A mapping camera is loaded into an aircraft from below, on a tray. The part to design is the fixed frame in the belly that the tray is screwed up against.

- Datum: the camera's centre, x across, y along the aircraft, mm.
- Camera with straps: 60.4 wide, 102 long; it passes up through the frame. The pad between camera and tray is 62 wide and lies in the frame's window.
- Tray: drawn against the underside by two M4 screws at x = -43 and 43, y = 0. Their tee nuts have a 13 mm flange and a 5.3 mm barrel, and sit on top.
- Bulkheads: 3 mm thick, with faces 122 apart, centred. Each has a slot 40.2 wide and 3.2 high.
- Below: a foam rim round an opening of 103 x 113, its corners rounded to a radius of 8.6.
- Beside: the pod's foam walls, which close in toward the tail. Level with the frame's underside they stand 57 from the centre 9 mm ahead of the rear bulkhead, and 53 at the bulkhead.
- Load: 0.8 kg at 4 g, 31 N downward.
- The owner takes the tray out often, so the threads must last.

Yearly need: 3,000.

The two screws carry 31 / 2 = 16 N each. Steel tee nuts on top of the sheet take that in compression, so the wood needs no thread, and 3 mm laser-cut plywood does.

The plate is 114 x 122 mm, which fills the space between the bulkheads and overlaps the foam rim by 4 to 5 mm all round for glue. A 40 mm tab at each end goes through its bulkhead.

Square rear corners would run into the foam walls, by up to 4 mm across over the last 9 mm. So they are cut off, 5 mm across by 12 mm along, which clears the walls by 1 mm and still leaves over 4 mm on the rim for glue. The front corners are cut alike, so that the plate fits either way round.

The window is 66 x 106 mm. That leaves 2.8 mm beside the strapped camera, 2 mm beside the pad and 2 mm at each end, enough to guide it up by hand. The side strips are 24 mm wide, because they hold the nuts: each 5.5 mm hole has its centre 10 mm from the window and 14 mm from the outer edge, so the 13 mm flange lies fully on wood. The end strips carry little and are 8 mm wide.

The part in FreeCAD (millimetres):

```python
"""Camera frame. The camera comes up through its window, and the tray is screwed against its underside."""

import FreeCAD as App
import Part
from FreeCAD import Vector

PLY = 3  # frame plywood
BULKHEAD_Y = (364, 489)
SLOT_PLAY = 0.2
CAMERA_FRAME_HALF, CAMERA_WINDOW = 57, (66, 106)
CORNER_CUT = (5, 12)  # across, along: clears the pod's foam walls, which close in toward the tail
TRAY_SCREW_X = 43
TEE_NUT = (4, 4, 13, 1, 5.3)  # thread, height, flange, sheet, barrel
FOOT_TAB = 40

length = BULKHEAD_Y[1] - BULKHEAD_Y[0] - PLY
x, y, (across, along) = CAMERA_FRAME_HALF, length / 2, CORNER_CUT

corners = [(x, along - y), (x, y - along), (x - across, y), (across - x, y),
           (-x, y - along), (-x, along - y), (across - x, -y), (x - across, -y)]
outline = Part.makePolygon([Vector(px, py, 0) for px, py in corners + corners[:1]])
frame = Part.Face(outline).extrude(Vector(0, 0, PLY))

tabs = Part.makeBox(FOOT_TAB, length + 2 * PLY, PLY, Vector(-FOOT_TAB / 2, -y - PLY, 0))
frame = frame.fuse(tabs).removeSplitter()

width, depth = CAMERA_WINDOW
window = Part.makeBox(width, depth, PLY, Vector(-width / 2, -depth / 2, 0))
upright = [e for e in window.Edges if abs(e.CenterOfMass.z - PLY / 2) < 1e-6]
window = window.makeFillet(4, upright)

holes = [Part.makeCylinder((TEE_NUT[4] + SLOT_PLAY) / 2, PLY, Vector(sx, 0, 0))
         for sx in (-TRAY_SCREW_X, TRAY_SCREW_X)]

result = frame.cut([window] + holes)
Part.show(result)
```
